We need 400,000 light lugs a year to join live cables to copper jaws in a 200 A outdoor meter socket. Stiff copper or aluminium cable, 9.5 to 17.3 mm bare, is laid in from the front, then a cap 24 mm wide and 16 thick slides along it, 21.5 mm above its bed, and bears over 20.5 mm when its 5/8-18 screw is tightened to 37 N m. From the M6 jaw bolt's axis, the moulded seat has a pocket 33.4 mm wide, reaching 8.2 mm away from the cable, and a cross slot 4.2 mm wide and 5.2 mm deep, 9.5 mm towards it; the moulding stays within 20.5 mm, the cable's axis is at 39 mm, its bed 39 mm and earthed steel 63 mm behind the seat, and the jaw's two 3 mm pegs sit 7.5 mm from the bolt at 45 degrees either way.

Stiff cable can't be threaded into a closed barrel, so this lug is an open channel with lips that hold the cap down. The channel, grooves and tongue share one section: I extrude it in 6061-T6, saw it to 33 mm, drill it and tin it for both cable metals. Copper would weigh over three times as much.

At a friction factor of 0.2 the screw pushes with 37 / (0.2 x 0.015875) = 11.7 kN. The 6.5 mm lips carry that at 11,700 / (2 x 6.5 x 20.5) = 44 MPa in shear. The walls also bend, at an estimated 160 MPa, still to be tested.

The tongue fits the pocket, and a 4 mm rib under it enters the cross slot, so the screw's torque goes into the block. The 5 mm tongue carries 200 / (26.4 x 5) = 1.5 A/mm2 beside the bolt hole. Four peg holes suit jaws leaning either way.

The part in OpenSCAD (millimetres):

```openscad
// Cable lug.

$fn = 96;

M6_HOLE = 6.6;
PEG_Y = 7.5;
PEG_HOLE = 3.1;
LUG_W = 37;
LUG_L = 33;
CABLE_D = 18.5;
LIP_GAP = 19;
LUG_TOP = 44;
LUG_FLOOR = 8.5;
LUG_CORNER = 10;
DIE_R = 0.5;
LUG_ANGLE = 45;
LUG_X = 39;  // leaves a 350 kcmil cable the 5 in of bending space of NEC Table 312.6(A)
TONGUE_T = 5;
TONGUE_END = 8;
KEY_X = 9.5;  // rib under the tongue
KEY_W = 4;
KEY_H = 5;
SLIDE_W = 24;
SLIDE_T = 16;
SLIDE_Z = 21.5;  // it passes over the insulation of a 24 mm cable
SLIDE_PLAY = 0.4;
BED = TONGUE_T - LUG_TOP;  // the cable's bed, from the tongue's underside
SIDES = [-1, 1];
PEG_HOLES = [for (s = SIDES, e = SIDES) [s * PEG_Y * sin(LUG_ANGLE), e * PEG_Y * cos(LUG_ANGLE)]];  // a pair for each hand
eps = 0.01;

// sliver between a square corner at the origin and its fillet
module corner(r) {
    difference() {
        translate([-eps, -eps]) square(r + eps);
        translate([r, r]) circle(r);
    }
}

module rounded(r) {
    offset(r) offset(delta = -r) children();
}

module channel_section() {
    difference() {
        polygon([
            [-LUG_W / 2 + LUG_CORNER, -LUG_FLOOR],
            [LUG_W / 2 - LUG_CORNER, -LUG_FLOOR],
            [LUG_W / 2, -LUG_FLOOR + LUG_CORNER],
            [LUG_W / 2, LUG_TOP],
            [-LUG_W / 2, LUG_TOP],
            [-LUG_W / 2, -LUG_FLOOR + LUG_CORNER]
        ]);
        hull()
            for (y = [CABLE_D / 2, LUG_TOP])
                translate([0, y]) circle(d = CABLE_D);
        translate([-LIP_GAP / 2, SLIDE_Z])
            square([LIP_GAP, LUG_TOP - SLIDE_Z + eps]);
        // grooves for the cap
        translate([-SLIDE_W / 2 - SLIDE_PLAY, SLIDE_Z - SLIDE_PLAY])
            rounded(SLIDE_PLAY)
                square([SLIDE_W + 2 * SLIDE_PLAY, SLIDE_T + SLIDE_PLAY]);
        // rounded lips
        for (m = [0, 1])
            mirror([m, 0]) {
                translate([LUG_W / 2, LUG_TOP]) rotate(180) corner(2 * DIE_R);
                translate([LIP_GAP / 2, LUG_TOP]) rotate(-90) corner(2 * DIE_R);
            }
    }
}

module lug_section() {
    translate([LUG_X, BED]) channel_section();
    translate([-TONGUE_END, 0])
        rounded(DIE_R)
            square([TONGUE_END + LUG_X - LUG_W / 2 + 2 * DIE_R, TONGUE_T]);
    translate([KEY_X - KEY_W / 2, -KEY_H])
        rounded(DIE_R)
            square([KEY_W, KEY_H + TONGUE_T / 2]);
    translate([LUG_X - LUG_W / 2, 0]) rotate(180) corner(2 * DIE_R);
}

difference() {
    rotate([90, 0, 0])
        linear_extrude(LUG_L, center = true) lug_section();
    translate([0, 0, -eps])
        cylinder(d = M6_HOLE, h = TONGUE_T + 2 * eps);
    for (p = PEG_HOLES)
        translate([p[0], p[1], -eps])
            cylinder(d = PEG_HOLE, h = TONGUE_T + 2 * eps);
}
```
